Two arms of a coil turnstile stand 120° apart on a round deck, each a channel 240 wide outside. One part is to form the facing sides of both arms, from tip to tip round the hub.

Radii are from the turning axis, heights from the deck's top.
- Deck: radius 720; the part is welded down to it.
- Arm tips at radius 2,200.
- A bar that carries the coils lies on each arm's top edge at height 330, held by six M10 screws 275 apart, the first at radius 790, on a line 104 from the arm's centreline.
- Each side takes 33.4 kN down and 13.3 kN inward at radius 1,680. Cross plates between the sides take the inward push.
- Coils of 610 bore, centred at height 90, are threaded over the tip.
- 10 a year.

The top edge is in tension, most of all near the hub. If the two sides were separate, a weld would sit right there. So one S355 plate, 32 thick, is flame cut and rolled through 60°, with an inside radius of 320, ten times its thickness. The bar screws then fall in the middle of its edge.

On the deck it stands its full 330. Beyond radius 680 the underside is cut away to height 75, rising to 92 at radius 2,010, with a 35 radius in the corner, which leaves it 255 deep at radius 680. There the moment is 33.4 kN × 1.0 m, and the plate alone would see 33.4 × 10⁶ / (32 × 255² / 6) = 96 N/mm², well under yield.

Toward the tip the load's lever vanishes, so the last 190 mm is undercut to a nose 48 deep, which also helps a bore find the arm. The top edge is milled and tapped after welding, so the bars lie straight.

The model, in FreeCAD:

```python
"""Rear side plate."""

import math
import FreeCAD as App
import Part
from FreeCAD import Vector

ARM_STEP = 120
DECK_Z = 605
DECK_T = 55
DECK_TOP = DECK_Z + DECK_T
ARM_W, SIDE_T, ARM_TOP, ARM_TIP = 240, 32, 990, 2200
SIDE_H = ARM_TOP - DECK_TOP
FOOT_R, FOOT_BLEND, ROOT_UNDER, TIP_UNDER, NOSE_H, UNDERCUT = 680, 35, 735, 752, 48, 190
HUB_BEND = 320
BAR_R0 = 745
BAR_L = 1465
BAR_PITCH = 275
BAR_SCREWS = 6
BAR_Y = (ARM_W - SIDE_T) / 2
BAR_HOLES = [BAR_L / 2 + (k - (BAR_SCREWS - 1) / 2) * BAR_PITCH for k in range(BAR_SCREWS)]
THREAD = {4: (0.7, 4.5), 5: (0.8, 5.5), 6: (1, 6.6), 8: (1.25, 9), 10: (1.5, 11), 12: (1.75, 13.5), 16: (2, 17.5), 20: (2.5, 22), 24: (3, 26), 30: (3.5, 33)}
TAP_DEPTH = {5: 12, 6: 14, 8: 20, 10: 24, 12: 25, 16: 26}
TAP_RUNOUT = 3  # pitches that the drill goes deeper
DOWN = Vector(0, 0, -1)


def turned(angle):
    return App.Rotation(Vector(0, 0, 1), angle)


def bore(d, depth, top):
    return Part.makeCylinder(d / 2, depth, top, DOWN)


def tap(d, top):
    """A blind coarse thread."""
    pitch, depth = THREAD[d][0], TAP_DEPTH[d]
    return bore(d, depth, top).fuse(bore(d - pitch, depth + TAP_RUNOUT * pitch, top))


def bend_start(width, other_width):
    """How far out along an arm its side leaves the bend that joins it to the next arm."""
    step = math.radians(ARM_STEP)
    return (other_width / 2 + HUB_BEND + (width / 2 + HUB_BEND) * math.cos(step)) / math.sin(step)


def bay_side(next_w, next_tip, wall=0):
    """Points along the bay's side, from the tip of the arm along +x, round the bend, to the tip of the next arm."""
    other, near, far = turned(ARM_STEP), ARM_W / 2 - wall, wall - next_w / 2
    start = bend_start(ARM_W, next_w)
    center = Vector(start, ARM_W / 2 + HUB_BEND, 0)
    middle = center + turned(180 + ARM_STEP / 2).multVec(Vector(HUB_BEND + wall, 0, 0))
    return [
        Vector(ARM_TIP, near, 0),
        Vector(start, near, 0),
        middle,
        other.multVec(Vector(bend_start(next_w, ARM_W), far, 0)),
        other.multVec(Vector(next_tip, far, 0)),
    ]


def heavy_offcut():
    """What is cut away under a heavy arm."""
    root, heel = (FOOT_R, ROOT_UNDER - DECK_TOP), (ARM_TIP - UNDERCUT, TIP_UNDER - DECK_TOP)
    outline = [(FOOT_R, 0), (ARM_TIP, 0), (ARM_TIP, SIDE_H - NOSE_H), heel, root, (FOOT_R, 0)]
    profile = Part.Face(Part.makePolygon([Vector(x, -ARM_W, z) for x, z in outline]))
    offcut = profile.extrude(Vector(0, 2 * ARM_W, 0))
    corner = Vector(root[0], 0, root[1])
    edges = [e for e in offcut.Edges if (e.CenterOfMass - corner).Length < 0.01]
    return offcut.makeFillet(FOOT_BLEND, edges)


def bent_side(next_w, next_tip):
    """One plate, bent at the hub, is a side of two neighbouring arms."""
    a = bay_side(next_w, next_tip)
    b = bay_side(next_w, next_tip, SIDE_T)
    outline = Part.Wire([
        Part.makeLine(a[0], a[1]),
        Part.Arc(a[1], a[2], a[3]).toShape(),
        Part.makeLine(a[3], a[4]),
        Part.makeLine(a[4], b[4]),
        Part.makeLine(b[4], b[3]),
        Part.Arc(b[3], b[2], b[1]).toShape(),
        Part.makeLine(b[1], b[0]),
        Part.makeLine(b[0], a[0]),
    ])
    return Part.Face(outline).extrude(Vector(0, 0, SIDE_H))


def heavy_leg(plate, angle, side):
    """Outline and threads of a heavy arm's side."""
    tools = [heavy_offcut()] + [tap(10, Vector(BAR_R0 + x, side * BAR_Y, SIDE_H)) for x in BAR_HOLES]
    for tool in tools:
        plate = plate.cut(tool.rotated(Vector(0, 0, 0), Vector(0, 0, 1), angle))
    return plate


plate = bent_side(ARM_W, ARM_TIP)
plate = heavy_leg(plate, 0, 1)
plate = heavy_leg(plate, ARM_STEP, -1)

result = plate
Part.show(result)
```
